- Joins the two front legs of a folding workbench near the floor and keeps the side frames from racking.
- Datum: the middle of the panel, on the legs' front faces. The legs are 25 mm square tubes, centred 234 mm to each side, so their inner faces are 443 mm apart.
- Each leg takes two M6 bolts, 29 mm above and below the datum along the leg. The bolt heads are 10 mm across flats and need a flat seat.
- In use the legs lean 28° from vertical.
- Load: someone leaning sideways on the loaded bench puts up to 38 Nm into each end, in the panel's own plane. Beyond that the bench tips.
- Damp garage; 30,000 a year.

The load lies in the panel's plane, so thin sheet is enough if its edges are stiff. I use 1 mm DC01, stamped, bent and powder coated.

The web is 76 mm wide. At each end it runs on as a tab without flanges, 70 mm wide, across the full width of the leg. The tab's section through the two 6.6 mm holes is the weakest: about 500 mm³, so 38 Nm gives some 76 MPa, well below yield.

The flanges stop 1 mm short of each leg, so they drop between the legs while the tabs lie on them. The lower flange is 12 mm deep. The upper one is 32 mm and bent to lie level when the legs are spread. A band raised by 2 mm along the middle stiffens the web; its foot is 45 mm wide, which leaves flat seats for the bolt heads.

The model, in CadQuery:

```python
"""Front panel. z = 0 is the flat web's front face, 1 mm in front of the legs' faces; +y points down the legs."""

from math import copysign, cos, radians, sin
import cadquery as cq

M6_HOLE = 6.6
FRAME_X = 234
LEG = 25
SPREAD = 28
STAND_W = 2 * FRAME_X + LEG
PANEL_T = 1
PANEL_W = 76
PANEL_STEP = 32
PANEL_LIP = 12
PANEL_BOLTS = 58
BAND_FOOT, BAND_TOP, BAND_H = 45, 33, 2


def channel(width, t, first, second):
    """Mid-line of a channel whose web has its face at z = 0."""
    half = (width - t) / 2
    return [(-half, -first), (-half, -t / 2), (half, -t / 2), (half, -second)]


def folded(line, t, x0, x1):
    """Sheet along X, bent on the mid-line with an inside radius of t."""
    points = [cq.Vector(*p) for p in line]
    legs = [(b - a).normalized() for a, b in zip(points, points[1:])]
    normals = [cq.Vector(-leg.y, leg.x) for leg in legs]

    def bends(offset):
        """Start, middle and end of each bend's arc, beside the mid-line."""
        arcs = []
        for corner, u, v in zip(points[1:-1], normals, normals[1:]):
            radius = copysign(1.5 * t, u.cross(v).z)
            centre = corner + (u + v) * (radius / (1 + u.dot(v)))
            arcs.append([centre - n * (radius - offset) for n in (u, (u + v).normalized(), v)])
        return arcs

    first, last = normals[0] * (t / 2), normals[-1] * (t / 2)
    start, end = points[0] + first, points[-1] + last
    profile = cq.Workplane("YZ", origin=(x0, 0, 0)).moveTo(start.x, start.y)
    for a, middle, b in bends(t / 2):
        profile = profile.lineTo(a.x, a.y).threePointArc((middle.x, middle.y), (b.x, b.y))
    profile = profile.lineTo(end.x, end.y)
    end = points[-1] - last
    profile = profile.lineTo(end.x, end.y)
    for a, middle, b in reversed(bends(-t / 2)):
        profile = profile.lineTo(b.x, b.y).threePointArc((middle.x, middle.y), (a.x, a.y))
    start = points[0] - first
    return profile.lineTo(start.x, start.y).close().extrude(x1 - x0)


def tabbed_channel(line, t, inner, outer, tab, bolts):
    """Flanges out to inner, and flat tabs with two bolt holes out to outer."""
    blank = (
        cq.Workplane("XY")
        .box(2 * outer, tab, 2 * tab)
        .edges("|Z")
        .fillet(2)
        .union(cq.Workplane("XY").box(2 * inner, 3 * tab, 2 * tab))
    )
    holes = (
        cq.Workplane("XY")
        .rarray(2 * FRAME_X, bolts, 2, 2)
        .circle(M6_HOLE / 2)
        .extrude(tab, both=True)
    )
    return (
        folded(line, t, -outer, outer)
        .intersect(blank)
        .edges()
        .filter(lambda e: e.geomType() == "LINE" and abs(e.Length() - t) < 0.01 and e.Center().z < -3 * t)
        .fillet(t)
        .cut(holes)
    )


PANEL_LINE = channel(PANEL_W, PANEL_T, PANEL_STEP, PANEL_LIP)
PANEL_LINE[0] = (PANEL_LINE[1][0] - PANEL_STEP * sin(radians(SPREAD)), PANEL_LINE[1][1] - PANEL_STEP * cos(radians(SPREAD)))
PANEL_LINE[2:2] = [(y / 2, z - PANEL_T / 2) for y, z in ((-BAND_FOOT, 0), (-BAND_TOP, BAND_H), (BAND_TOP, BAND_H), (BAND_FOOT, 0))]
PANEL_SIZES = (PANEL_LINE, PANEL_T, FRAME_X - LEG / 2 - 1, STAND_W / 2, PANEL_W - 6 * PANEL_T, PANEL_BOLTS)

result = tabbed_channel(*PANEL_SIZES)
```
